In the iron base of a jack's pump, a vertical port holds the delivery valve, an 8 mm ball on a seat. Close the port, and limit the ball's lift to between 1 and 2.5 mm so that it reseats quickly.

From the port's machined face: the M10 x 1 thread goes 11.5 mm deep, and the seated ball's top is 11.7 mm down. The face is 16 mm in diameter, and a copper ring 10 x 14 x 1 mm lies on it. The pump barrel leaves a 10 mm radius free around the axis, and there are 20 mm of height for the piece.

Oil pressure under the plug reaches 108 MPa when the overload valve opens. The ball strikes the plug at every pump stroke. It must be possible to undo it with a spanner to clean the valve. 20,000 a year.

Up to the middle of the copper ring, 12 mm across, the oil pushes with 108 x 113 = 12.2 kN. On the thread's 64.5 mm² that is 190 MPa, and the tightening that squeezes the ring comes on top. Together with the ball's blows this calls for 42CrMo4, hardened to class 10.9. It is cold headed with its hexagon, and the thread is rolled.

The shank is 11 mm long. With the 1 mm ring under the collar, its tip stands 10 mm below the port's face and leaves the ball 1.7 mm of lift, so the valve needs no separate stop. It also puts about 9 mm of thread into the iron.

The collar is 15.5 mm in diameter and 2 mm thick. It covers the whole ring and still fits the machined face. The hexagon is 13 mm across flats and 6 mm high, inside the room beside the barrel. It is zinc plated.

The part in FreeCAD (millimetres):

```python
"""Valve plug. Closes the delivery valve's port; its tip limits the lift of the ball.
z = 0 is the collar's underside, on the copper ring and so 1 mm above the port's face; +z points out of the port."""

from math import cos, radians, sin, tan

import FreeCAD as App
import Part
from FreeCAD import Vector

EDGE = 0.8  # chamfer of the tip
SCREW_D = 10
PLUG_L = 11
PLUG_COLLAR_D = 15.5
PLUG_COLLAR_T = 2
PLUG_AF = 13
PLUG_HEX = 6


def hexagon(flats, height):
    """With its top corners taken off at 30 degrees."""
    top_r = flats / 2 - 0.3
    cone = Part.makeCone(top_r + height / tan(radians(30)), top_r, height)
    corner_r = flats / 2 / cos(radians(30))
    corners = [
        Vector(corner_r * cos(radians(60 * i)), corner_r * sin(radians(60 * i)), 0)
        for i in range(6)
    ]
    outline = Part.makePolygon(corners + corners[:1])
    return Part.Face(outline).extrude(Vector(0, 0, height)).common(cone)


collar = Part.makeCylinder(PLUG_COLLAR_D / 2, PLUG_COLLAR_T)

screw = Part.makeCylinder(SCREW_D / 2, PLUG_L - EDGE, Vector(0, 0, EDGE - PLUG_L))
tip = Part.makeCone(SCREW_D / 2 - EDGE, SCREW_D / 2, EDGE, Vector(0, 0, -PLUG_L))
head = hexagon(PLUG_AF, PLUG_HEX).translated(Vector(0, 0, PLUG_COLLAR_T))

plug = screw.multiFuse([tip, collar, head]).removeSplitter()

result = plug
Part.show(result)
```
